- Closes the mouth of one stator slot after winding, so that no wire can reach the rotor or bare iron.
- Datum: motor axis and the slot's middle plane. The two neighbouring poles stand 15° to either side.
- Liner lips, one on each side, lie square to their pole with their outer faces 36.5 mm from the axis. Each reaches from the pole's flank to 7.5 mm from the pole's centre line. The liner covers the flank out to 4.5 mm.
- The coils begin 37 mm from the axis, measured the same way.
- The stack is 120 mm long, with 11 mm free beyond each end. It goes in lengthwise, past finished coils.
- 325 V between copper and iron, 3.5 mm of creepage at the ends; in a 40 °C room, copper at about 95 °C with the motor on a machine's plate and about 125 °C in free air; varnished in place.
- Yearly need: 36,000.

Only 0.5 mm lies between lips and coils, so the wedge is a 0.5 mm strip of PET, faced with aramid for the heat.

The two lips meet at an angle, since their poles stand 30° apart. A flat strip would touch only their edges. The wedge is therefore a shallow V whose legs lie flat on the lips, with an R1 bend in the slot's middle plane. Each leg starts 4.85 mm from its pole's centre line, just clear of the liner on the flank, and laps the lip by 2.65 mm. Together they close the 4.4 mm gap between the lips.

A length of 126 mm lets it stand 3 mm out at each end; with the 0.5 mm thickness that makes the 3.5 mm of creepage.

The section is constant, so the laminate is hot-formed as a long profile and cut to length.

The model, in build123d:

```python
"""Slot wedge. Closes a slot's opening under the coils, lapping the liner's lips.

z runs along the motor's axis from one end of the wedge; x is the centre line of one pole, so the slot's middle plane stands at 15 degrees to x.
"""

from math import cos, radians, sin, tan
from build123d import *

STACK_L = 120
POLES = 12
POLE_W = 8
SHOE_BACK = 36
SLOT_R = 0.8
POLE_PITCH = 360 / POLES
LINER_T = 0.5
WEDGE_T = 0.5
WEDGE_R = 1
CUFF = 3  # liners and wedges stand out of the stack, for 3.5 mm of creepage
LINER_L = STACK_L + 2 * CUFF
COIL_IN = SHOE_BACK + LINER_T + WEDGE_T


def slope(angle):
    return tan(radians(angle))


def polar(r, angle):
    return r * cos(radians(angle)), r * sin(radians(angle))


def turned_by(corners, angle):
    c, s = polar(1, angle)
    return [(x * c - y * s, x * s + y * c, *r) for x, y, *r in corners]


def mirrored_at(corners, angle):
    """The corners mirrored about the line at that angle, in reverse order."""
    return turned_by([(x, -y, *r) for x, y, *r in reversed(corners)], 2 * angle)


def rounded_path(corners):
    """Each corner as its point, or as the start, middle and end of the arc that rounds it."""
    path = []
    for before, corner, after in zip([corners[-1], *corners], corners, [*corners[1:], corners[0]]):
        p = Vector(*corner[:2])
        if len(corner) == 2:
            path.append([p])
            continue
        a, b = ((Vector(*q[:2]) - p).normalized() for q in (before, after))
        half, r = a.get_angle(b) / 2, corner[2]
        path.append([p + a * r / slope(half), p + (a + b).normalized() * (r / sin(radians(half)) - r), p + b * r / slope(half)])
    return path


def shape_of(corners, plane=Plane.XY):
    path, edges = rounded_path(corners), []
    for here, following in zip(path, [*path[1:], path[0]]):
        if len(here) == 3:
            edges.append(Edge.make_three_point_arc(*here))
        if (here[-1] - following[0]).length > 1e-6:
            edges.append(Edge.make_line(here[-1], following[0]))
    face = Face(Wire(edges))
    return plane * (face if face.normal_at().Z > 0 else -face)


def wedge_corners():
    def side(u, r):
        start = (u, POLE_W / 2 + SLOT_R + 0.05)
        return [start, (u, u * slope(POLE_PITCH / 2), r), *mirrored_at([start], POLE_PITCH / 2)]
    return side(COIL_IN - WEDGE_T, WEDGE_R) + side(COIL_IN, WEDGE_R + WEDGE_T)[::-1]


with BuildPart() as wedge:
    extrude(shape_of(wedge_corners()), LINER_L, dir=(0, 0, 1))

result = wedge.part
```
